This part anchors the rear end of a finger's air bellows to the back of a training glove. Origin on the cloth, x toward the fingertip, z up, y toward the thumb. The bellows' axis is at z = 10.

Its end fitting has a groove 6 mm in diameter from x = -3.9 to -2.0, between two flanges of 10.6 mm, each 1.1 mm thick. A crimp ring of 9.3 mm follows, from x = -0.85 to 2.95. The folds begin at x = 3.1 and swell to 19 mm across at x = 7. Pressure pushes the fitting rearward with 27 N, and suction pulls it forward with 14 N.

The bellows goes in from the thumb's side after the holder is on the glove, and must come out for repair. Below are 2 mm of neoprene, into which the stitches draw the sole by 0.5 mm, and a stiff plate, 16 x 14 mm, centred at x = -0.3. 100,000 a year.

Two loads in opposite directions and a sideways snap fit call for a springy plastic, so it is injection moulded in POM. A wall 1.8 mm thick stands in the fitting's groove with 0.1 mm of play, and the flanges bear on it both ways. Its keyhole has a 6.2 mm bore and a 5.2 mm throat, so the 6 mm groove snaps past 0.4 mm a side. The mouth faces the thumb, raised by 24 degrees.

An open hood with an 11 mm bore clears flange and crimp ring. It is hollowed from the front above a thick floor.

Thrust tips the holder back. A heel reaches to x = -10.8, and two ears reach forward to x = 7, low beside the folds. The ears' stitches hold 27 N x 10 mm / 15.8 mm = 17 N between them. Four 1.1 mm holes, two in the heel and one in each ear, take the thread down through the plate.

The part in build123d (millimetres):

```python
"""Root holder. A wall with a keyhole, which takes pressure and suction from the nipple's flanges, and before it an open hood over the ferrule."""

import math
from build123d import *

INSIDE_R = 0.6
DRAFT = 1
TAPER = math.tan(math.radians(DRAFT))
PITCH = 14
AXIS_H = 10  # bellows axis over the cloth
CREST_R = 9.5
SHOULDER_R = 8.9
SEAT_R = 7.9
CRESTS = (SEAT_R, SHOULDER_R, CREST_R, SHOULDER_R, SEAT_R)
FOLD_STEP = 2.6
STACK_L = len(CRESTS) * FOLD_STEP
LAND_L = PITCH - STACK_L
LOBE_X = LAND_L / 2 + FOLD_STEP  # where the bellows' folds begin
MOUTH = 24
MOUTH_FLARE = 12
CLIP_PLAY = 0.1
SINK = 0.5
STITCH_D = 1.1
HOLDER_R = 7.4
HOLDER_CROWN = 7.8
HOLDER_FOOT = 8.2
HEEL = [(0, 14, 2.6), (3, 13.6, 2.3), (7, 9, 1.5)]
EAR, EAR_ROOT, EAR_END, HOOD_WALL, HOOD_CORE = (3, 1.5), 2.6, 7, 2.2, 14  # two ears, deepest at their roots, reach in beside the nearest folds; the root holder's hood is cored
HOLDER_STITCHES = (10.5, 10.4)
STITCH_X = -0.3
FLANGE_D, FLANGE_T, GROOVE_D, ROOT_WALL, ROOT_SNAP = 10.6, 1.1, 6, 1.8, 0.4  # the root holder's wall snaps in between the nipple's two flanges
FERRULE_L = 3.8


def holder_outline(half, crown, foot, bore, throat, mouth, flare=0, less=0, off=0):
    """A round crown on a flared foot, with a bore, and a mouth that opens mouth degrees round from +y. less: what the draft takes all round; off: the outside's middle."""
    half, crown, bore, throat = half - less, crown - less, bore + less, throat + 2 * less
    lip, reach = math.sqrt(max(bore**2 - throat**2 / 4, 0)), 2 * foot
    wide = throat / 2 + (reach - lip) * math.tan(math.radians(flare))
    with BuildSketch() as outline:
        with BuildLine():
            Polyline((off - half, AXIS_H), (off + less - foot, less - SINK), (off + foot - less, less - SINK), (off + half, AXIS_H))
            EllipticalCenterArc((off, AXIS_H), half, crown, 0, arc_size=180)
        make_face()
        fillet(outline.vertices().group_by(Axis.Y)[0], 0.6)
        with Locations(Pos(0, AXIS_H) * Rot(Z=mouth)):
            Polygon((0, 0), (lip - 0.2, -throat / 2), (reach, -wide), (reach, wide), (lip - 0.2, throat / 2), align=None, mode=Mode.SUBTRACT)
        with Locations((0, AXIS_H)):
            Circle(bore, mode=Mode.SUBTRACT)
        fillet([v for v in outline.vertices() if abs(v.X) > 1 and 3 < v.Y and abs(v.Y - AXIS_H) > 0.01 and math.hypot(v.X, v.Y - AXIS_H) > bore + 0.01], 0.5)
    return outline.sketch


def foot(root, way, rows, y=0):
    """A heel or ear that reaches along x from the wall's face, its sole rising by the draft."""
    sections = [Plane.YZ.offset(root + way * reach) * Pos(y, height / 2 - SINK + reach * TAPER) * RectangleRounded(width, height, 0.5) for reach, width, height in rows]
    return loft(sections, ruled=True, mode=Mode.PRIVATE)


def holder_holes(middle=STITCH_X):
    return [(middle + a * HOLDER_STITCHES[0] / 2, b * HOLDER_STITCHES[1] / 2) for a in (-1, 1) for b in (-1, 1)]


def holder_feet(inner, outer, rows):
    """The heel on the wall's rear face; two ears on its front one, toward the folds."""
    way = math.copysign(1, inner - outer)
    reach = EAR_END - way * inner
    ear = [(0, EAR[0], EAR_ROOT), (reach, *(size - 2 * reach * TAPER + 0.1 for size in EAR))]
    return [foot(outer, -way, rows), *(foot(inner, way, ear, y) for _, y in holder_holes()[:2])]


CUFF_L = FERRULE_L + 0.15  # of the bellows, before its first fold
FERRULE_X = LOBE_X - CUFF_L
FLANGE_X = FERRULE_X - 0.05 - FLANGE_T  # the front flange's rear face, which carries the bellows' thrust
ROOT_REAR, ROOT_FRONT = FLANGE_X - ROOT_WALL, LOBE_X + 0.1

wall = holder_outline(HOLDER_R + 0.3, HOLDER_CROWN, HOLDER_FOOT, GROOVE_D / 2 + CLIP_PLAY, GROOVE_D - 2 * ROOT_SNAP, MOUTH, MOUTH_FLARE)
hood = [Plane.YZ.offset(x) * holder_outline(HOLDER_R + 0.3, HOLDER_CROWN, HOLDER_FOOT, FLANGE_D / 2 + 2 * CLIP_PLAY, FLANGE_D + 2 * CLIP_PLAY, MOUTH, less=(x - FLANGE_X) * TAPER)
        for x in (FLANGE_X, ROOT_FRONT)]
feet, floor = holder_feet(FLANGE_X, ROOT_REAR, HEEL), HOOD_WALL
with BuildPart() as holder:
    with BuildSketch(Plane.YZ.offset(FLANGE_X)):
        add(wall)
    extrude(amount=-ROOT_WALL)
    loft(hood)
    with BuildSketch(Plane.YZ.offset(ROOT_FRONT)):
        with Locations((0, floor)):
            RectangleRounded(HOOD_CORE, AXIS_H - floor, INSIDE_R, align=(Align.CENTER, Align.MIN))
    extrude(amount=FERRULE_X - ROOT_FRONT, taper=DRAFT, mode=Mode.SUBTRACT)
    add(feet)
    with Locations(*holder_holes()):
        Cylinder(STITCH_D / 2, 2 * HEEL[0][2], mode=Mode.SUBTRACT)

result = holder.part
```
